Two shear blades, each 3.2 mm thick, are joined by this screw and swing 54° about it, thousands of times, without loosening it. Taking the outer face of the front blade as zero, that blade turns on the screw in a 6 mm bore down to 3.2 mm; the rear blade has a hexagonal hole 5.2 mm across flats from there to 6.4 mm and must not turn on the screw; a curved washer 0.28 mm high and an M5 lock nut 6.2 mm high follow, pulling with 24 N. Cutting bone loads the joint sideways with up to 1.5 kN where the blades meet. The screw is in sight, is washed in dishwashers, and is made 200,000 times a year.

Stainless 304, cold-headed with a rolled thread, resists washing and needs no heat treatment at this load.

A plain 5.9 mm shank carries the front blade. It is 3 mm long and stops 0.2 mm short of the rear blade, because its round section would foul the hexagonal hole. Then comes a hexagon 5.1 mm across flats, down to 5.6 mm, which keys the screw to the rear blade, so the swing cannot turn it against the nut. The hexagon crosses the shear plane: 1,500/22.5 = 67 MPa.

The M5 thread starts at 6.4 mm, level with the blade's far face, so it takes no shear and the nut can run right down. The screw ends at 13.5 mm, about 0.6 mm past the nut. The head is a smooth dome, 13 mm across and 3.4 mm high, with a 1.4 mm slot for holding the screw.

CAD program (CadQuery, mm):

```python
"""Pivot screw."""

import math

import cadquery as cq

HEAD_D = 13
HEAD_RIM = 0.8
HEAD_H = 3.4
SLOT_W = 1.4
SLOT_DEPTH = 1.8
SHANK_D = 5.9
SHANK_L = 3
HEX_AF = 5.1
HEX_END = 5.6
SCREW_L = 13.5
PIVOT_M, PIVOT_PITCH = 5, 0.8


def blank_r(d, pitch):
    """Radius of the blank that a thread is rolled on."""
    return (d - 0.65 * pitch) / 2


def thread_profile(d, neck_r, neck_l, shoulder, tip):
    """From a screw's shoulder to its tip: a plain neck, then the thread."""
    return [(neck_r, -shoulder), (neck_r, -shoulder - neck_l), (d / 2, -shoulder - neck_l), (d / 2, -tip), (0, -tip)]


def dome(radius, rim, top):
    """Start, middle and end of an arc that is level at the axis."""
    rise = top - rim
    sphere_r = (radius**2 + rise**2) / (2 * rise)
    half = math.atan2(rise, radius)
    middle = (sphere_r * math.sin(half), top - sphere_r * (1 - math.cos(half)))
    return [(0, top), middle, (radius, rim)]


def slotted_screw(head, crown, below, slot_w, slot_z):
    """A slotted screw along z, with the face that bears at z = 0."""
    slot = cq.Workplane("XY", origin=(0, 0, slot_z)).box(2 * HEAD_D, slot_w, HEAD_H, centered=(True, True, False))
    return (
        cq.Workplane("XZ")
        .moveTo(*crown[0])
        .threePointArc(crown[1], crown[2])
        .polyline(head + below, includeCurrent=True)
        .close()
        .revolve(360, (0, 0, 0), (0, 1, 0))
        .cut(slot)
    )


PIVOT_CROWN = dome(HEAD_D / 2, HEAD_RIM, HEAD_H)
PIVOT_HEAD = [(HEAD_D / 2, 0), (SHANK_D / 2, 0), (SHANK_D / 2, -SHANK_L)]

thread = thread_profile(PIVOT_M, blank_r(PIVOT_M, PIVOT_PITCH), HEX_END + PIVOT_PITCH - SHANK_L, SHANK_L, SCREW_L)
turned = slotted_screw(PIVOT_HEAD, PIVOT_CROWN, thread, SLOT_W, HEAD_H - SLOT_DEPTH)
hexagon = cq.Workplane("XY").polygon(6, HEX_AF / math.cos(math.pi / 6)).extrude(-HEX_END)

result = turned.union(hexagon)
```
